A roll of stretch film stands on a fixed upright steel spindle of 20 mm diameter. Its lower end and weight rest on another piece. You are designing the piece that centres the roll's core higher up and turns with it.

Cores are cardboard, 75 or 76 mm inside. The operator lowers a 20 kg roll over the spindle from above, often a little crooked, and can lean up to 200 N on your piece as he does so. In use the sideways pull is far less, and an almost empty roll turns at about 75 rpm. There is no oil, because film must stay clean. Two circlips on the spindle leave a space of 78.3 mm for the piece, 360 to 438.3 above the roll's lower end. One per machine, 300 a year.

With no oil and light loads, the piece can be its own bearing. I turn it from acetal rod, which slides dry on steel. Its bore is 20.5 mm and it is 78 mm long, so it floats 0.3 mm between the circlips. Even 200 N of leaning is only 200 / (20 × 78) = 0.13 MPa in the bore. At 75 rpm the bore slides at about 0.08 m/s.

The cylindrical part is 74 mm across, 1 mm under the smaller core, so both core sizes drop on without force and neither wobbles much.

The top catches a crooked roll. It narrows from 74 to 62 mm over 20 mm and then to 36 mm over the last 14, so a core that comes down off centre slides into place and does not snag on an edge. At 300 a year, turning needs no tool of its own.

The model, in CadQuery:

```python
"""Upper cone. It stands upright; z = 0 is 18 mm below the roll's lower end."""

import cadquery as cq

SPINDLE_D = 20
CONE_D = 74
UPPER_CONE = (378, 456)
CONE_BORE = SPINDLE_D + 0.5
edge = 0.5

# turned contours as (diameter, z)
outer = [
    (CONE_D - 2, UPPER_CONE[0]),
    (CONE_D, UPPER_CONE[0] + 1),
    (CONE_D, UPPER_CONE[1] - 34),
    (CONE_D - 12, UPPER_CONE[1] - 14),
    (36, UPPER_CONE[1]),
]
inner = [
    (CONE_BORE + 2 * edge, UPPER_CONE[0]),
    (CONE_BORE, UPPER_CONE[0] + edge),
    (CONE_BORE, UPPER_CONE[1] - edge),
    (CONE_BORE + 2 * edge, UPPER_CONE[1]),
]

result = (
    cq.Workplane("XZ")
    .polyline([(d / 2, z) for d, z in outer + inner[::-1]])
    .close()
    .revolve(360, (0, 0), (0, 1))
)
```
